A fixed axle carries the rear wheel of a rubber track and slides to tension it. Distances run along the axle from the inner frame plate's wheel-side face, outward positive.

- Frame plates lie at -8 to 0 and 120 to 128, each with a 12.2 mm wide slot. A wall closes the inner slot at -8.
- The wheel turns on two 6202 bearings (15 x 35 x 11) at 26 to 37 and 93 to 104. It is plastic: leave 0.2 mm at each end for growth.
- M6 tensioning screws act at 7 and 135, square to the axle and along the slots.
- The track pulls with up to 800 N along the slots, shared by the bearings.
- The axle must not wander sideways between the plates.
- It works in water and grit. 400 are needed a year.

Water and grit rule out plain steel, and the part is all diameters, so it is turned from stainless 303.

The ends are 12 mm to slide in the 12.2 mm slots. Between the plates the axle steps up to 15 mm, and these shoulders leave 0.2 mm at each plate, which locates it sideways. The bearing seats are 14.98, so the rings slide on by hand. Between the bearings the bar is 17 mm and stops 0.5 mm short of each. Circlip grooves outside the bearings leave the 0.2 mm for the wheel's growth.

Both tensioning screws thread into M6 cross holes in the axle itself. With 400 N on each bearing and the axle held at 7 and 135, the outer screw takes about 363 N. At the outer bearing that gives 363 × 36.5 = 13.2 N m, or 40 MPa on the 15 mm seat. The inner end stops 1 mm short of the wall.

CAD program (build123d, mm):

```python
"""Idler axle. z runs outward along it from the middle of the machine; the inner plate's wheel-side face, the brief's zero, is at z = 148."""

from build123d import *

UP = (0, 0, 1)
AHEAD = (1, 0, 0)
LEFT = (0, 1, 0)
BEARINGS = {6000: (10, 26, 8, 15.1), 6001: (12, 28, 8, 17.1), 6003: (17, 35, 10, 22.8), 6202: (15, 35, 11, 21.4), 6902: (15, 28, 7, 19.2)}  # bore, outside, width, inner ring
CIRCLIPS = {10: (9.6, 1, 3.3), 12: (11.5, 1, 3.3), 15: (14.3, 1, 3.6), 17: (16.2, 1, 3.8), 20: (19, 1.2, 4)}  # DIN 471: groove, thickness, lug
LEAD_IN = 0.5
SLIP = 0.02
WHEEL_GROWTH = 0.2  # room at each circlip for an acetal wheel to grow in the sun
BOX_W = 280
TRACK_Y = 213
TRACK_W = 100
PLATE_T, PLATE_GAP = 8, 120
PLATE_IN = BOX_W / 2 + PLATE_T  # the faces between which the wheels run
PLATE_OUT = PLATE_IN + PLATE_GAP
WHEEL_Y = TRACK_Y - TRACK_W / 2
TENSION_H = 7
IDLER_DISH_DEPTH = 10
AXLE_FLOAT = 0.5
IDLER_BAR = 17
IDLER_END_D = 12


def at(point, axis=UP, across=None):
    """The place whose z points along axis and whose x along across."""
    return Plane(point, x_dir=across or (LEFT if abs(axis[0]) > 0.9 else AHEAD), z_dir=axis).location


def revolved(outline):
    """A turned shape from its half section of (diameter, z) corners."""
    with BuildPart() as part:
        with BuildSketch(Plane.XZ):
            Polygon(*[(d / 2, z) for d, z in outline], align=None)
        revolve(axis=Axis.Z)
    return part.part


def stepped(*steps, bore=False, edge=LEAD_IN):
    """The outline of a shaft or bore from (diameter, from, to) steps, with a lead-in on each end and proud corner."""
    sign, corners = (-1 if bore else 1), []
    for k, (d, start, end) in enumerate(steps):
        rises = [sign * (d - steps[j][0]) / 2 if 0 <= j < len(steps) else 2 * edge for j in (k - 1, k + 1)]
        lead = [rise if rise < 1.2 * edge else min(edge, rise / 2) for rise in rises]
        lead = [0 if 0 <= j < len(steps) and steps[j][2] - steps[j][1] < 1.7 else c for j, c in zip((k - 1, k + 1), lead)]  # a circlip's groove stays sharp
        corners += [(d - sign * 2 * lead[0], start), (d, start + lead[0])] if lead[0] > 0 else [(d, start)]
        corners += [(d, end - lead[1]), (d - sign * 2 * lead[1], end)] if lead[1] > 0 else [(d, end)]
    return list(dict.fromkeys((round(d, 3), round(z, 3)) for d, z in corners))


def turned(outside, inside=None):
    return revolved(outside + (inside[::-1] if inside else [(0, outside[-1][1]), (0, outside[0][1])]))


IDLER_SEAT = IDLER_DISH_DEPTH + BEARINGS[6202][2] + 1


def clip_groove(d, face, side):
    """The step for a shaft circlip that lies against face, on that side of it."""
    groove, t, _ = CIRCLIPS[d]
    return (groove, *sorted((face, face + side * (t + 0.1))))


def grooved(d, start, end, *grooves):
    """The steps of a seat with grooves in it."""
    steps = []
    for groove in grooves:
        steps, start = steps + [(d, start, groove[1]), groove], groove[2]
    return steps + [(d, start, end)]


def clip_faces(size, places):
    """Where the two circlips of a wheel's axle hold its bearings."""
    return places[0] - WHEEL_GROWTH, places[1] + BEARINGS[size][2] + WHEEL_GROWTH


def axle_seats(size, places, bar, start, end):
    """A fixed axle: a seat and a circlip for each bearing, and bare bar between them."""
    d, _, width, _ = BEARINGS[size]
    middle = (bar, places[0] + width + AXLE_FLOAT, places[1] - AXLE_FLOAT)
    inner, outer = clip_faces(size, places)
    return [*grooved(d - SLIP, start, middle[1], clip_groove(d, inner, -1)), middle, *grooved(d - SLIP, middle[2], end, clip_groove(d, outer, 1))]


IDLER_BEARING_Y = (WHEEL_Y + IDLER_SEAT - BEARINGS[6202][2], WHEEL_Y + TRACK_W - IDLER_SEAT)
TENSION_Y = (PLATE_IN + TENSION_H, PLATE_OUT + PLATE_T + TENSION_H)
IDLER_AXLE_OUTSIDE = stepped(
    (IDLER_END_D, BOX_W / 2 + 1, PLATE_IN + 0.2), *axle_seats(6202, IDLER_BEARING_Y, IDLER_BAR, PLATE_IN + 0.2, PLATE_OUT - 0.2), (IDLER_END_D, PLATE_OUT - 0.2, TENSION_Y[1] + 7))

with BuildPart() as axle:
    add(turned(IDLER_AXLE_OUTSIDE))
    with Locations(*[at((0, 0, y), AHEAD) for y in TENSION_Y]):
        Hole(3)

result = axle.part
```
